The body of a small tracked robot, 50 a year, keeps rain and dust (IP65) off drives and electronics and carries 830 N landing loads at an axle. From midway between the axles, 148 mm apart and 52 mm above ground (x forward, y left, z up), side plates meet it at y ±52 on 2.5 mm dowels at x ±105 and M2.5 screws at x 0, ±34, ±74, z ±28.5, and x ±94.2, z ±20.2; a 144x103.6x2.5 mm lid has M2.5 screws at x ±68, y 0, ±42.5. It holds a 62.6x72.6 mm battery cradle, a tray screwed at x ±14, y ±42, z -25.3, a nose camera with mount screws at y ±13.5, z -5.5, lamps at y ±13.5, z 4, and microphone at y 22, and tail fittings: SMA at x -90, y ±21, button y 0, M5 y ±37, and a rear-facing M8 charge socket at y -30, z 0.

Fifty bodies need 5.2 m of section a year, too little for an extrusion die, so I mill each from 6061-T6 and paint it. Both sides stay open. The cutter then reaches 52 mm from each side, and inside corners of 6.5 mm radius allow one up to 13 mm thick.

The ends are half-round, 34 mm in radius about the axles, with 2.5 mm walls. That leaves 18 mm to the ground. Metal is thicker mainly where something is fastened: 8.7 mm of floor round the battery's nest, rails under the lid's end screws, and a shoulder under the tail fittings.

Side and lid screws lie where water can reach them, so their threads are blind. The top opening is 124 x 93 mm, with lobes left in its long edges round the upper side screws.

The nose is cut flat at x 105 to seat the windows, and notches in the rear shoulder give the sockets and button level seats.

The model, in CadQuery:

```python
"""Hull."""

import math
import cadquery as cq

RIGHT, LEFT = -1, 1
PITCH = {2: 0.4, 2.5: 0.45, 3: 0.5, 4: 0.7, 5: 0.8}  # ISO 261 coarse threads
CLEAR = {2: 2.4, 2.5: 2.9, 3: 3.4, 4: 4.5}  # ISO 273 clearance holes
SUNK_HEAD = 2.24  # ISO 10642 head, in thread diameters


def polar(radius, angle):
    return radius * math.cos(math.radians(angle)), radius * math.sin(math.radians(angle))


WHEELBASE = 148
AXLE_X = WHEELBASE / 2
HULL_R, WALL, PLATE_Y = 34, 2.5, 52
ROOM_R, ROOM_X, CEILING = 6.5, 102, 29  # inside corners, flats behind nose and tail, underside of the deck
SCREW_R, SCREW_PITCH, BOSS_R, SIDE_THREAD = 28.5, 34, 3.2, 6
SIDE_SCREWS = [(x, up * SCREW_R) for x in (-SCREW_PITCH, 0, SCREW_PITCH) for up in (-1, 1)]
SIDE_SCREWS += [(end * (AXLE_X + polar(SCREW_R, a)[0]), polar(SCREW_R, a)[1]) for end in (-1, 1) for a in (-90, -45, 45, 90)]
DOWEL_D = 2.5
DOWEL_IN = 5
DOWEL_X = 105
LEDGE = BOSS_R - SCREW_R  # top of the thick floor
SHOULDER, RAIL = 21, 25  # undersides of the rear shoulder and of the rails for the lid's screws
OPENING, LOBE_Y = (124, 93), 43.5  # lobes in its long sides keep the upper side screws blind
NOSE_X, NOSE_W = 105, 37
FITTING_X, ANTENNA_Y, SMALL_FITTING_Y, NOTCH_L = -90, 21, 37, 8
SMA, BUTTON, SMALL, CHARGE = (6.35, 0.706), (8, 0.75), (5, 0.8), (8, 1)  # threads: 1/4-36 UNS, M8 x 0.75, M5, M8 x 1
ANTENNA_SEAT, BUTTON_SEAT, SMALL_SEAT = 25, 26.5, 27.5
FITTINGS = [(side * ANTENNA_Y, 15, ANTENNA_SEAT, SMA) for side in (RIGHT, LEFT)] + [(0, 11, BUTTON_SEAT, BUTTON)]
FITTINGS += [(side * SMALL_FITTING_Y, 11, SMALL_SEAT, SMALL) for side in (RIGHT, LEFT)]
CHARGE_X, CHARGE_Y, CHARGE_SPOT = -107, -30, 18  # charge socket in the tail
LID_L = 144
LID_T = 2.5
LID_PLAY = 0.2
REBATE, REBATE_L = HULL_R - LID_T, LID_L + 2 * LID_PLAY
LID_SCREW_X, LID_SCREW_Y = 68, 42.5
LID_THREAD = 4.2  # blind, so that no water gets in along the screws
LID_SCREWS = [(end * LID_SCREW_X, k * LID_SCREW_Y) for end in (-1, 1) for k in (-1, 0, 1)]
WINDOW_T, WINDOW_PLAY, CAMERA_WINDOW_D, CAMERA_HOLE = 1.5, 0.4, 16.6, 14.5
LAMP_WINDOW_D = 6.6
LAMP_HOLE = 5.1
LAMPS = [(side * 13.5, 4) for side in (RIGHT, LEFT)]
NOSE_SCREWS = [(side * 13.5, -5.5) for side in (RIGHT, LEFT)]
MIC = (22, 0)
MIC_PORT = 2.5
BAY = (63, 73)
FLOOR = WALL - HULL_R
FOOT_SCREWS = [(x, y) for x in (-14, 14) for y in (-42, 42)]
FOOT_THREAD = 5.5
CLIP_X = (AXLE_X + LID_SCREW_X) / 2


def turned(points):
    """The solid whose half section has the corners (r, z), turned about Z."""
    return cq.Workplane("XZ").polyline(points).close().revolve(360, (0, 0, 0), (0, 1, 0)).val()


def drill_point(d):
    return d / 2 / math.tan(math.radians(70))


def tap_drill_depth(d, depth):
    return depth + 2 * PITCH[d]


def blind_thread(d, depth):
    """A tapped hole that goes down from its mouth, with the tap drill's end."""
    core, floor = d - PITCH[d], -tap_drill_depth(d, depth)
    return turned([(0, 0), (d / 2, 0), (d / 2, -depth), (core / 2, -depth), (core / 2, floor), (0, floor - drill_point(core))])


def sunk_hole(d, depth):
    """A clearance hole for a countersunk screw, going down from its mouth."""
    head, hole_r = SUNK_HEAD * d / 2, CLEAR[d] / 2
    return turned([(0, 0), (head, 0), (hole_r, hole_r - head), (hole_r, -depth), (0, -depth)])


def cut_at(body, plane, points, tool):
    """Cuts the tool out of the body at each of the points on the workplane."""
    return body.copyWorkplane(plane).pushPoints(points).cutEach(lambda loc: tool.moved(loc), True)


def rounded_rect(width, height, radius):
    return cq.Sketch().rect(width, height).vertices().fillet(radius).reset()


def with_round_corners(sketch, radius):
    """What a cutter of that radius reaches of a pocket."""
    outline = sketch.clean().reset().faces().val().outerWire()
    return cq.Sketch().face(outline.offset2D(-radius)[0].offset2D(radius)[0])


def hull_room():
    """The room inside the hull, seen from the side."""
    room = (
        cq.Sketch()
        .slot(WHEELBASE, 2 * (HULL_R - WALL))
        .rect(2 * ROOM_X, 2 * HULL_R, mode="i")
        .push([(0, HULL_R)])
        .rect(WHEELBASE, 2 * (HULL_R - CEILING), mode="s")
        # thick floor round the battery
        .push([(0, -HULL_R)])
        .face(rounded_rect(2 * (SCREW_PITCH + BOSS_R), 2 * (HULL_R + LEDGE), BOSS_R), mode="s")
        # rails for the lid's screws
        .push([(-CLIP_X, HULL_R), (CLIP_X, HULL_R)])
        .face(rounded_rect(AXLE_X - LID_SCREW_X + 2 * BOSS_R, 2 * (HULL_R - RAIL), BOSS_R), mode="s")
        # shoulder for the antenna sockets
        .push([(FITTING_X, HULL_R)])
        .face(rounded_rect(20, 2 * (HULL_R - SHOULDER), BOSS_R), mode="s")
        .clean()
        .push(SIDE_SCREWS)
        .circle(BOSS_R, mode="s")
    )
    return with_round_corners(room, ROOM_R)


def battery_bay():
    """A nest in the floor for the battery's cradle."""
    return rounded_rect(*BAY, ROOM_R)


def lid_opening():
    opening = (
        cq.Sketch()
        .rect(*OPENING)
        .push([(x, side * (LOBE_Y + BOSS_R)) for x in (-SCREW_PITCH, 0, SCREW_PITCH) for side in (RIGHT, LEFT)])
        .circle(BOSS_R, mode="s")
    )
    return with_round_corners(opening, ROOM_R)


deck = cq.Workplane("XY", origin=(0, 0, HULL_R))
nose = cq.Workplane("YZ", origin=(NOSE_X, 0, 0))
tail = cq.Workplane(cq.Plane((CHARGE_X, CHARGE_Y, 0), (0, -1, 0), (-1, 0, 0)))

hull = cq.Workplane("XZ").slot2D(WHEELBASE + 2 * HULL_R, 2 * HULL_R).extrude(PLATE_Y, both=True)
hull = hull.cut(cq.Workplane("XZ").placeSketch(hull_room()).extrude(PLATE_Y, both=True))
# rebate for the lid
hull = hull.copyWorkplane(deck).rect(REBATE_L, 2 * PLATE_Y).cutBlind(REBATE - HULL_R)
hull = hull.copyWorkplane(deck).placeSketch(lid_opening()).cutBlind(-HULL_R)
hull = hull.cut(cq.Workplane("XY", origin=(0, 0, FLOOR)).placeSketch(battery_bay()).extrude(-FLOOR))
# blind, as they lie outside the lid's seal
hull = cut_at(hull, cq.Workplane("XY", origin=(0, 0, REBATE)), LID_SCREWS, blind_thread(2.5, LID_THREAD))
hull = cut_at(hull, cq.Workplane("XY", origin=(0, 0, LEDGE)), FOOT_SCREWS, blind_thread(2.5, FOOT_THREAD))

for y, width, seat, thread in FITTINGS:  # notches in the rear shoulder, each with a tapped hole
    seat_plane = cq.Workplane("XY", origin=(0, 0, seat))
    hull = (
        hull.copyWorkplane(seat_plane)
        .pushPoints([(FITTING_X - NOTCH_L, y)])
        .slot2D(2 * NOTCH_L + width, width)
        .cutBlind(HULL_R - seat)
    )
    hull = hull.copyWorkplane(seat_plane).pushPoints([(FITTING_X, y)]).hole(thread[0], 12)

hull = hull.copyWorkplane(nose).rect(NOSE_W, 2 * HULL_R).cutBlind(HULL_R)
hull = (
    hull.copyWorkplane(nose)
    .pushPoints([(0, 0)])
    .cboreHole(CAMERA_HOLE, CAMERA_WINDOW_D + WINDOW_PLAY, WINDOW_T, 6)
)
hull = (
    hull.copyWorkplane(nose)
    .pushPoints(LAMPS)
    .cboreHole(LAMP_HOLE, LAMP_WINDOW_D + WINDOW_PLAY, WINDOW_T, 6)
)
hull = cut_at(hull, nose, NOSE_SCREWS, sunk_hole(2.5, 6))
hull = hull.cut(cq.Workplane("YZ", origin=(NOSE_X, *MIC)).circle(MIC_PORT / 2).extrude(6, both=True))

hull = hull.copyWorkplane(tail).circle(CHARGE_SPOT / 2).cutBlind(2)
hull = hull.copyWorkplane(tail).pushPoints([(0, 0)]).hole(CHARGE[0], 8)

for side in (RIGHT, LEFT):
    plate = cq.Workplane(cq.Plane((0, side * PLATE_Y, 0), (-side, 0, 0), (0, side, 0)))
    hull = cut_at(hull, plate, SIDE_SCREWS, blind_thread(2.5, SIDE_THREAD))
    hull = hull.copyWorkplane(plate).pushPoints([(-DOWEL_X, 0), (DOWEL_X, 0)]).hole(DOWEL_D, DOWEL_IN)

result = hull
```
